Design the clockwise propeller, seen from above, of a palm-size quadcopter. It must lift 13 g at 33,000 rpm from a motor that gives about 0.64 mN m there. The motor's plain steel shaft is 0.8 mm across and ends 4.5 mm above the motor's top face. A fixed cap round the shaft has a 4.2 mm hole and ends 0.9 above that face; a bearing nose reaches 0.3. The next rotor's axis is 54 mm away. For the pocket the propeller has to lie along the side of the folded craft, in a strip about 8 mm wide. It will hit walls and fingers, and the user changes it by hand. 200,000 a year go on new craft.

A narrow strip for stowing means two blades. At 41 mm across, 13 g at 550 turns a second needs a thrust coefficient of about 0.12, which broad blades can give; at 36 mm it would be 0.21. The chord grows to 6.9 mm at 12.5 mm radius. The pitch of 19 mm advances 10.5 m/s at full speed, against some 6.3 m/s of air drawn through the disc. Lift and torque are to be tested.

PA6 bends in a knock where a brittle plastic would snap. The blades are about 0.7 mm thick in the middle, so that they fill. Each weighs about 0.07 g and pulls with 9 N, about 4 MPa at the root.

The 3.7 mm hub clears the cap's hole by 0.25 all round. Its bore has three flats sized for 0.75 mm, which grip the shaft over 3.7 mm. Shavings have room between the flats.

Two of the craft's four rotors turn the other way and take this propeller's mirror image. The two have the same outline, and a wrong one pushes down and tips the craft over at take-off. So each blade has a raised letter A on its upper face, 2 mm high and 0.15 proud, at 7 mm radius; with one on both blades the propeller stays in balance. The mirror image's designer is asked for a B of the same size in its place, and the user's leaflet is to show which rotor takes which.

The model, in CadQuery:

```python
"""Propeller A, the clockwise one. It turns about z; the motor's top face lies at z = 22.7, not at 0."""

import math
import cadquery as cq

PROP_D = 41
MOTOR_TOP = 22.7
SHAFT_D, SHAFT_L = 0.8, 4.5
SHAFT_FIT = 0.05
SPINNER_D, SPINNER_Z, SPINNER_TOP = 3.7, 23.5, 29.3
BLADE = [(1, 2.8, 0.8), (3, 4.1, 0.75), (6, 5.3, 0.7), (9, 6.3, 0.7), (12.5, 6.9, 0.7), (16, 6.3, 0.7), (18.5, 4.7, 0.6), (20, 2.4, 0.45)]
BLADE_Z, BLADE_RISE, BLADE_PITCH, ROOT_ANGLE, CAMBER, EDGE_T = 26.2, 0.6, 19, 34, 0.04, 0.3
LETTER_R, LETTER_H, LETTER_PROUD = 7, 2, 0.15  # the A on each blade, which tells the propeller's hand


def blade_height(r, y, hand):
    """The middle of the blade at radius r, y across it. The leading edge is the high one; hand is 1 for anticlockwise."""
    slope = min(BLADE_PITCH / (2 * math.pi * r), math.tan(math.radians(ROOT_ANGLE)))
    return BLADE_Z + BLADE_RISE * r / (PROP_D / 2) + hand * slope * y - CAMBER * y * y / 2


def blade_section(r, chord, thick, hand):
    reach = chord / 2 + 0.4
    upper, lower = [[(y, blade_height(r, y, hand) + way * t / 2) for y, t in ((-reach, EDGE_T), (0, thick), (reach, EDGE_T))] for way in (1, -1)]
    return (
        cq.Workplane("YZ", origin=(r, 0, 0))
        .spline(upper)
        .lineTo(*lower[-1])
        .spline(lower[-2::-1], includeCurrent=True)
        .close()
        .val()
    )


hand = -1

widest = max(chord for _, chord, _ in BLADE)
stations = [(r, chord if r < 12 else widest, thick) for r, chord, thick in BLADE[:-2]] + [(PROP_D / 2 + 0.5, widest, BLADE[-1][2])]
edge = [(r + 0.1 * (r == BLADE[0][0]), chord / 2) for r, chord, _ in BLADE]
outline = (
    cq.Workplane("XY", origin=(0, 0, SPINNER_Z - 1))
    .spline([*edge, (PROP_D / 2, 0), *((r, -y) for r, y in edge[::-1])])
    .close()
    .extrude(SPINNER_TOP - SPINNER_Z)
)
blade = cq.Workplane(obj=cq.Solid.makeLoft([blade_section(*row, hand) for row in stations])).intersect(outline)

# its foot points to the hub, and its face follows the blade's upper face
foot, top = LETTER_R - LETTER_H / 2, LETTER_R + LETTER_H / 2
letter_plane = cq.Workplane("XY", origin=(0, 0, SPINNER_Z))
letter = (
    letter_plane.polyline([(foot, -0.9), (top, -0.15), (top, 0.15), (foot, 0.9)]).close().extrude(SPINNER_TOP - SPINNER_Z)
    .cut(letter_plane.polyline([(foot, -0.6), (top - 0.4, 0), (foot, 0.6)]).close().extrude(SPINNER_TOP - SPINNER_Z))
    .union(letter_plane.center(foot + 0.65, 0).rect(0.3, 1).extrude(SPINNER_TOP - SPINNER_Z))
    .intersect(blade.translate((0, 0, LETTER_PROUD)))
)

r = SPINNER_D / 2
prop = (
    cq.Workplane("XZ")
    .moveTo(r, SPINNER_TOP - r)
    .threePointArc((r * math.sqrt(0.5), SPINNER_TOP - r + r * math.sqrt(0.5)), (0, SPINNER_TOP))
    .lineTo(0, SPINNER_Z + 0.6)
    .lineTo(0.6, SPINNER_Z)
    .lineTo(r - 0.15, SPINNER_Z)
    .lineTo(r, SPINNER_Z + 0.6)
    .close()
    .revolve(360, (0, 0, 0), (0, 1, 0))
)

# three flats grip the shaft, and what they shed has room between them
bore_plane = cq.Workplane("XY", origin=(0, 0, SPINNER_Z))
bore_depth = MOTOR_TOP + SHAFT_L - SPINNER_Z
bore = (
    bore_plane.circle(SHAFT_D / 2 + 0.03).extrude(bore_depth)
    .intersect(bore_plane.polygon(3, (SHAFT_D - SHAFT_FIT) / math.cos(math.pi / 3)).extrude(bore_depth))
)
prop = prop.cut(bore)

for angle in (0, 180):
    prop = prop.union(blade.rotate((0, 0, 0), (0, 0, 1), angle))
    prop = prop.union(letter.rotate((0, 0, 0), (0, 0, 1), angle))

result = prop
```
